A glue dispenser's table slides along a channel that holds its rail and belt. This part roofs the channel, and the table's saddle passes beneath it and round both its edges. 600 a year.

Datum: x = 0 mid-channel, y = 0 front end, z = 0 top of the end blocks.

- It rests on end blocks, x ±47.3, y 0 to 12 and 538 to 550.
- End plates close y = 0 and 550, each with 3.4 mm holes at x ±52.5, z -0.5.
- Channel walls: x ±48 to ±52, tops at z -12. Drips must fall outside them.
- The side openings may be 8 mm high at most, to keep fingers out.
- Saddle: top at z -5, screw heads up to z -3 between x -35 and 7, uprights from x ±60 outward, tray plate above z 12.
- It must not sag onto the saddle under its own weight. Nothing is laid on it.
- Glue and solvent wipes.

The section is constant over 550 mm and 600 are needed a year, so I extrude it in 6063-T6 and anodise it.

It is 112 mm wide: 4 mm past the channel walls for drips, and 4 mm short of the saddle's uprights. The web is 3 mm thick, which leaves 3 mm over the saddle's screw heads.

Each edge has a 7 x 7 mm bead that does three jobs. It reaches down to z -4, which closes the side opening to 8 mm and leaves 1 mm over the saddle. It gives the end plates' M3 screws enough metal, which a 3 mm web cannot. And it stiffens the span: the second moment rises from 252 to about 915 mm⁴, so the cover sags about 0.16 mm under its own weight instead of 0.5.

The beads stand outside the end blocks with 1.7 mm to spare. Four M3 threads, 7 mm deep, are the only machining after sawing.

The part in build123d (millimetres):

```python
"""Y cover; origin in the middle of the top face's front edge, 3 mm above the brief's z = 0."""

from build123d import *

PITCH = {3: 0.5, 4: 0.7, 5: 0.8, 6: 1.0}
DECK_L = 550
Y_COVER_W, Y_COVER_TOP, Y_COVER_T, Y_COVER_BEAD = 112, 54, 3, 7
COVER_PORTS = [(side * (Y_COVER_W - Y_COVER_BEAD) / 2, Y_COVER_TOP - Y_COVER_BEAD / 2) for side in (-1, 1)]
UP, DOWN, LEFT, RIGHT, FRONT, REAR = (0, 0, 1), (0, 0, -1), (-1, 0, 0), (1, 0, 0), (0, -1, 0), (0, 1, 0)
CUT = Mode.SUBTRACT
TURNS = {UP: (0, 0, 0), DOWN: (180, 0, 0), RIGHT: (0, 90, 0), LEFT: (0, -90, 0), REAR: (-90, 0, 0), FRONT: (90, 0, 0)}


def on(side, level, spots):
    """Places on the face that looks to that side; a spot is the two other coordinates, in the order x, y, z."""
    axis = [abs(v) for v in side].index(1)
    return [Location((*spot[:axis], level, *spot[axis:]), TURNS[side]) for spot in spots]


def about(centre, spots):
    return [(centre[0] + a, centre[1] + b) for a, b in spots]


def boss(d, z0, z1, places=(Location(),), mode=Mode.ADD):
    with Locations(*[place * Pos(0, 0, (z0 + z1) / 2) for place in places]):
        Cylinder(d / 2, abs(z1 - z0), mode=mode)


def drilled(places, d, depth):
    boss(d, -depth, 0, places, CUT)


def tapped(places, size, depth, blind=True):
    """A thread at its major diameter; a blind one is drilled three pitches deeper."""
    drilled(places, size, depth)
    if blind:
        drilled(places, size - PITCH[size], depth + 3 * PITCH[size])


def section(plane, outline, way, length, voids=(), mode=Mode.ADD):
    """An outline drawn out along a straight line."""
    with BuildSketch(plane) as face:
        Polygon(*outline, align=None)
        for void in voids:
            Polygon(*void, align=None, mode=CUT)
    extrude(face.sketch, length, dir=way, mode=mode)


def mirrored(half):
    return half + [(-a, b) for a, b in reversed(half)]


def y_cover_section():
    edge = Y_COVER_W / 2
    return mirrored([(edge - 0.5, 0), (edge, -0.5), (edge, -Y_COVER_BEAD), (edge - Y_COVER_BEAD, -Y_COVER_BEAD), (edge - Y_COVER_BEAD, -Y_COVER_T)])


with BuildPart() as cover:
    section(Plane.XZ, y_cover_section(), REAR, DECK_L)
    for side, y in ((FRONT, 0), (REAR, DECK_L)):
        tapped(on(side, y, about((0, -Y_COVER_TOP), COVER_PORTS)), 3, 7)

result = cover.part
```
